On top of a drone's mast sits a round housing with satellite receiver and compass. This is its lower half. z = 0 is 2.5 mm above its underside; the cable leaves toward -y.

- Mast disc below: 2 mm thick, with 1 mm foam tape, 20 x 20 mm, on top. It has holes of 2 mm at y = 12 and 3 mm at y = -12 to set the heading.
- Board: 44 mm round, 1.2 mm thick, underside at z = 4, with a notch 12 mm wide and 5 mm deep at the cable's side. Parts up to 16 mm long hang 2.2 mm below its middle. It must not turn.
- Lid: 54 mm across, meets the base at z = 6 and is glued on; inside radius 25.5 mm.
- Cable: 3.5 mm, to be held against pulling.
- Full sun; transparent to radio; 1,000 a year.

Sun and radio together point to plastic, and ASA keeps its strength outdoors. The shell is moulded with 1.5 mm walls and parts at the seam.

A 43 mm plinth gives a flat face for the tape and depth for the parts under the board. The board is glued on a ring, 36 mm across, that rises to z = 4; nothing else holds it down. Two ribs stand in its notch and two behind its rim, each with 0.1 mm of play, so the compass cannot turn in the housing.

Two pegs below, 1.8 and 2.8 mm across, enter the disc's holes. Being unequal, they allow one heading only. They are 2.8 mm long, just short of the 3 mm of tape and disc.

At the seam, three lugs rise 1.2 mm to centre the lid while the glue sets. The cable leaves through a nose whose half-round groove is cut for 3.3 mm, so the closed shells pinch the 3.5 mm jacket.

The model, in FreeCAD:

```python
"""Puck base."""

import FreeCAD as App
import Part
from FreeCAD import Vector
from math import cos, radians, sin, tan

DRAFT = 1
EDGE = 0.3  # lead-in and broken edge
PUCK_PLINTH = 2.5
PUCK_PEGS, PEG_PLAY, PEG_L = ((12, 2), (-12, 3)), 0.2, 2.8  # y and size of two holes in the disc, in which the puck's pegs clock it
PUCK_D = 54
PUCK_SPLIT = 6
PUCK_FOOT_D = 43
PUCK_WALL = 1.5
PUCK_NOSE_D = 8
PUCK_NOSE_OUT = 1.5
PUCK_LIP, PUCK_SEAT = (0.8, 1.2), (36, 4)
PUCK_ROOT_R = PUCK_WALL / 3  # in the trench round that seat; inside it, half the wall
GPS_CABLE_D = 3.5
GPS_BOARD = (44, 1.2)
GPS_NOTCH = (12, 5)
PUCK_RIB_T, GPS_PLAY = 1, 0.1  # ribs that centre and clock the board
PUCK_CABLE_GRIP = GPS_CABLE_D - 0.2  # the two shells pinch the jacket
ORIGIN, Z = Vector(0, 0, 0), Vector(0, 0, 1)


def half_section(points):
    """(radius, z) points of a round piece."""
    corners = [Vector(r, 0, z) for r, z in points]
    return Part.Face(Part.makePolygon(corners + corners[:1]))


def dome(inset, foot_z, crown_d, crown_z):
    """Half section of a shell of the puck, from the seam to its flat."""
    r, way = PUCK_D / 2 - inset, 1 if crown_z > foot_z else -1
    foot = Vector(r, 0, foot_z)
    crown = Vector(crown_d / 2, 0, crown_z - way * inset)
    lines = Part.makePolygon([foot, Vector(0, 0, foot_z), Vector(0, 0, crown.z), crown])
    curve = Part.BSplineCurve()
    curve.interpolate(Points=[crown, foot],
                      InitialTangent=Vector(1, 0, -way * 0.12).normalize(),
                      FinalTangent=Vector(0.06, 0, -way).normalize())
    return Part.Face(Part.Wire(lines.Edges + [curve.toShape()]))


def puck_nose(d):
    return Part.makeCylinder(d / 2, 9, Vector(0, -PUCK_D / 2 - PUCK_NOSE_OUT, PUCK_SPLIT), Vector(0, 1, 0))


def puck_plinth(inset, top):
    r, bottom = PUCK_FOOT_D / 2 - inset, inset - PUCK_PLINTH
    return half_section([(0, bottom), (r - (top - bottom) * tan(radians(3 * DRAFT)), bottom), (r, top), (0, top)])


def circles_below(shape, z):
    """Round edges below a height, the smallest first."""
    edges = [e for e in shape.Edges if isinstance(e.Curve, Part.Circle) and e.CenterOfMass.z < z]
    return sorted(edges, key=lambda e: e.Curve.Radius)


def puck_rib(length, x, y, angle, top, bottom):
    """A drafted rib that runs outwards from x, y."""
    wires = []
    for z in (top, bottom):
        grow = (top - z) * tan(radians(DRAFT))
        x0, x1, half = -grow, length + grow, PUCK_RIB_T / 2 + grow
        wires.append(Part.makePolygon([Vector(x0, -half, z), Vector(x1, -half, z), Vector(x1, half, z),
                                       Vector(x0, half, z), Vector(x0, -half, z)]))
    rib = Part.makeLoft(wires, True, True)
    return rib.transformed(App.Placement(Vector(x, y, 0), App.Rotation(Z, angle)).toMatrix())


def puck_base_room():
    floor, board_top = PUCK_WALL - PUCK_PLINTH, PUCK_SEAT[1] + GPS_BOARD[1]
    room = dome(PUCK_WALL, PUCK_SPLIT, PUCK_FOOT_D - 1, 0).revolve(ORIGIN, Z, 360)
    room = room.fuse(puck_plinth(PUCK_WALL, PUCK_WALL).revolve(ORIGIN, Z, 360)).removeSplitter()
    d, high = PUCK_SEAT  # a ring carries the board
    ring = half_section([(d / 2 - 0.7, floor), (d / 2 + 0.7, floor), (d / 2 + 0.55, high), (d / 2 - 0.55, high)])
    room = room.cut(ring.revolve(ORIGIN, Z, 360)).removeSplitter()
    room = room.makeFillet(PUCK_ROOT_R, circles_below(room, floor + 0.01)[1:])
    room = room.makeFillet(PUCK_WALL / 2, circles_below(room, floor + 0.01)[:1])
    # two ribs stand in the board's notch, and two behind its rim
    ribs = []
    x = (GPS_NOTCH[0] - PUCK_RIB_T - 2 * GPS_PLAY) / 2
    y = GPS_NOTCH[1] - GPS_BOARD[0] / 2 - GPS_PLAY
    for side in (-1, 1):
        ribs.append(puck_rib(2 * GPS_NOTCH[1], side * x, y, -90, board_top, floor))
    r = GPS_BOARD[0] / 2 + GPS_PLAY
    for angle in (30, 150):
        ribs.append(puck_rib(GPS_NOTCH[1], r * cos(radians(angle)), r * sin(radians(angle)), angle, board_top, floor))
    return room.cut(ribs).removeSplitter()


def make_puck_base():
    base = dome(0, PUCK_SPLIT, PUCK_FOOT_D, 0).revolve(ORIGIN, Z, 360)
    base = base.fuse(puck_plinth(0, 0).revolve(ORIGIN, Z, 360)).removeSplitter()
    # foot and shoulder
    base = base.makeFillet(2 * PUCK_WALL / 3, circles_below(base, 0.01))
    base = base.fuse(puck_nose(PUCK_NOSE_D))
    base = base.cut(Part.makeBox(2 * PUCK_D, 2 * PUCK_D, PUCK_NOSE_D, Vector(-PUCK_D, -PUCK_D, PUCK_SPLIT))).removeSplitter()
    base = base.cut(puck_base_room()).cut(puck_nose(PUCK_CABLE_GRIP)).removeSplitter()
    r, (thick, high) = PUCK_D / 2 - PUCK_WALL, PUCK_LIP  # three lugs centre the lid
    lug = half_section([(r - thick - 0.5, PUCK_WALL), (r - 0.8, PUCK_WALL), (r + 0.4, PUCK_SPLIT - 1.5), (r + 0.4, PUCK_SPLIT), (r - 0.2, PUCK_SPLIT),
                        (r - 0.5, PUCK_SPLIT + high), (r - thick - 0.4, PUCK_SPLIT + high)]).revolve(ORIGIN, Z, 16)
    added = [lug.rotated(ORIGIN, Z, angle - 8) for angle in (90, 210, 330)]
    for y, d in PUCK_PEGS:
        added.append(Part.makeCylinder((d - PEG_PLAY) / 2, PEG_L, Vector(0, y, -PUCK_PLINTH - PEG_L)))
    base = base.multiFuse(added).removeSplitter()
    return base.makeChamfer(EDGE, circles_below(base, -PUCK_PLINTH - PEG_L + 0.01))


result = make_puck_base()
Part.show(result)
```
